An electric oil pump rides on the deck of a robot carriage, near its front corner, and needs a support; we build 100 a year. Taking the deck's top, the pump's flat back and its centre line as datum, the pump is fixed by two M6 screws 180 mm apart and 210 mm up, through ears 200 mm wide over all, and its tank hangs 8 mm clear of the deck. The deck has two M8 threads 120 mm apart, 33 mm behind the pump's back, and a cable bush begins 89 mm behind it; filled, the pump weighs about 6.3 kg with its centre some 67 mm in front of its back, and the carriage brakes at up to about 6 m/s² when lightly loaded.

The pump hangs by its back, so an upright plate with a foot behind it is enough. I make it from one piece of 6 mm S235, laser-cut and folded once: 200 mm wide to match the pump's ears, 240 mm high, with a foot that reaches 55 mm back and stays clear of the cable bush.

The load is small. The weight gives 62 N × 67 mm = 4.1 N·m, and braking adds about 38 N × 150 mm = 5.7 N·m. On a section 200 × 6 mm that is 8 MPa.

What sets the thickness is the thread: at 6 mm the plate can be tapped M6, so the pump's screws go in from the front and need no nuts behind. The foot has two 9 mm holes for the M8 screws. The upright's top corners have a 10 mm radius, since they stand at hand height above the deck.

The model, in FreeCAD:

```python
"""Pump stand."""

import math

import FreeCAD as App
import Part
from FreeCAD import Vector

BRACKET_T = 6
DECK_TOP = 550
PUMP_X = 590
PUMP_BACK = -305
PUMP_SCREW_PITCH = 180
PUMP_SCREW_Z = 760
STAND_W, STAND_TOP, STAND_SCREW_Y, STAND_SCREW_PITCH = 200, 790, -272, 120
CLEAR = {4: 4.5, 6: 6.6, 8: 9, 10: 11, 12: 13.5, 16: 17.5, 20: 22}
SIDES = (-1, 1)


def bores(piece, points, direction, d, depth):
    """Holes from the given points into the piece."""
    return piece.cut([Part.makeCylinder(d / 2, depth, point, direction) for point in points])


def folded(foot, height, t, length):
    """Sheet of thickness t, folded into an angle with an inner radius of t."""
    x = -length / 2
    r = 2 * t

    def bend(radius):
        """Quarter arc about the bend's axis, from the foot to the upright."""
        mid = r - radius * math.sqrt(0.5)
        return Part.Arc(
            Vector(x, r, r - radius), Vector(x, mid, mid), Vector(x, r - radius, r)
        ).toShape()

    outline = Part.Wire([
        Part.makeLine(Vector(x, foot, 0), Vector(x, r, 0)),
        bend(r),
        Part.makeLine(Vector(x, 0, r), Vector(x, 0, height)),
        Part.makeLine(Vector(x, 0, height), Vector(x, t, height)),
        Part.makeLine(Vector(x, t, height), Vector(x, t, r)),
        bend(t),
        Part.makeLine(Vector(x, r, t), Vector(x, foot, t)),
        Part.makeLine(Vector(x, foot, t), Vector(x, foot, 0)),
    ])
    return Part.Face(outline).extrude(Vector(length, 0, 0))


STAND_H = STAND_TOP - DECK_TOP
STAND_HOLES = [
    Vector(side * STAND_SCREW_PITCH / 2, STAND_SCREW_Y - PUMP_BACK, 0) for side in SIDES
]
STAND_TAPPED = [
    Vector(side * PUMP_SCREW_PITCH / 2, 0, PUMP_SCREW_Z - DECK_TOP) for side in SIDES
]

stand = folded(55, STAND_H, BRACKET_T, STAND_W)
top_corners = [
    e for e in stand.Edges
    if abs(e.CenterOfMass.z - STAND_H) < 0.01
    and abs(abs(e.CenterOfMass.x) - STAND_W / 2) < 0.01
]
stand = stand.makeFillet(10, top_corners)
stand = bores(stand, STAND_HOLES, Vector(0, 0, 1), CLEAR[8], BRACKET_T)
stand = bores(stand, STAND_TAPPED, Vector(0, 1, 0), 6, BRACKET_T)

result = stand
Part.show(result)
```
